A robot's wrist swings in a fork. The reducer on the right locates it; on the left it needs a journal that also houses a small drive shaft. Measure from the wrist's middle plane outward along the bend axis.

The wrist's face is at 34, with a 36 mm pilot bore and six M3 threads on a 43 circle. The journal turns in a 50 × 65 × 7 bearing at 39 to 46, whose outer ring floats in the fork. The fork's outer face is at 51.

The 8 mm drive shaft runs inside, in two 8 × 19 × 6 bearings at 30.5 and 51.2, with a 16 × 7 lip seal between them that keeps the wrist's grease off a belt pulley starting at 58. The radial load reaches 1 kN at peaks. One per robot, 2,000 a year.

Everything here is round and about one axis, so the piece is turned. Its accuracy lies in how truly the 50 mm journal runs with the two inner seats: the journal is turned together with the inner seat, the outer seat is cut from soft jaws on the journal, and the journal is ground last.

A 36 mm pilot enters the wrist by 5. The journal follows from 34 to 46 and ends at a lip 54 across, against which the bearing's inner ring stops. A grinding wheel can't reach into a sharp corner between journal and lip: it leaves a radius, and the ring clears only 0.3 mm. So the journal has a relief groove beside the lip, 2 mm wide and 0.2 mm deep, which leaves 1.6 mm of metal over the screw holes there. The six M3 screws pass through the journal from the outside, 17 mm deep. Only 1.8 mm of metal remains between their holes and the bearing's seat, which is why I choose C45 steel over aluminium.

Inside, a 19 mm seat at each end takes a small bearing, and the 16 mm bore between them holds the lip seal and stops both outer rings. A boss 28 across carries the outer seat to 57, 1 mm short of the pulley and inside the ring of screw heads.

The model, in CadQuery:

```python
"""Wrist trunnion."""

import cadquery as cq

CLEAR_M3 = 3.4
LEAD_IN = 0.5
BEARING_PRESS = 0.006
B698_OUTSIDE, B698_WIDTH = 19, 6
B6810_BORE, B6810_WIDTH = 50, 7
CROSS_SEAL_OUTSIDE = 16
CLIP_8_THICK = 0.8
FORK_HALF = 51
CARTRIDGE_Z = 29
CARTRIDGE_BOSS = 28
CARTRIDGE_TOP = 57
PULLEY_Z = 58
CROSS_BEARING_Z = (30.5, PULLEY_Z - CLIP_8_THICK - B698_WIDTH)
TRUNNION_SEAT_DEPTH = 13  # the bearing floats in it: the reducer alone locates the wrist
WRIST_HALF = 34
WRIST_LEFT_BORE = 36
TRUNNION_BEARING_Z = FORK_HALF - TRUNNION_SEAT_DEPTH + 1
TRUNNION_BOLTS_PCD = 43
WHEEL_RELIEF = (2, 0.2)  # width and depth of the groove beside the lip, in which the grinding wheel runs out


def bearing_room():
    """The trunnion's boss and its inside: a bearing seat at each end, and between them the shoulder in which the seal sits."""
    r, boss, seal, (inner, outer) = B698_OUTSIDE / 2, CARTRIDGE_BOSS / 2, CROSS_SEAL_OUTSIDE / 2, CROSS_BEARING_Z
    shoulder = [(r, outer), (seal, outer), (seal, inner + B698_WIDTH), (r, inner + B698_WIDTH)]
    return [(boss, FORK_HALF), (boss, CARTRIDGE_TOP), (r + LEAD_IN, CARTRIDGE_TOP), (r, CARTRIDGE_TOP - LEAD_IN), *shoulder, (r, CARTRIDGE_Z + LEAD_IN), (r + LEAD_IN, CARTRIDGE_Z)]


def trunnion_profile():
    r, seat, lip = WRIST_LEFT_BORE / 2 - 0.01, (B6810_BORE + BEARING_PRESS) / 2, TRUNNION_BEARING_Z + B6810_WIDTH
    width, depth = WHEEL_RELIEF
    relief = [(seat, lip - width), (seat - depth, lip - width), (seat - depth, lip)]
    journal = [(seat - LEAD_IN, WRIST_HALF), (seat, WRIST_HALF + LEAD_IN), *relief, (seat + 2, lip), (seat + 2, FORK_HALF)]
    return [(r - LEAD_IN, CARTRIDGE_Z), (r, CARTRIDGE_Z + LEAD_IN), (r, WRIST_HALF), *journal, *bearing_room()]


trunnion = cq.Workplane("XZ").polyline(trunnion_profile()).close().revolve(360, (0, 0), (0, 1))

bolt_holes = (
    cq.Workplane("XY", origin=(0, 0, WRIST_HALF - 1))
    .polarArray(TRUNNION_BOLTS_PCD / 2, 30, 360, 6)
    .circle(CLEAR_M3 / 2)
    .extrude(FORK_HALF - WRIST_HALF + 2)
)

result = trunnion.cut(bolt_holes)
```
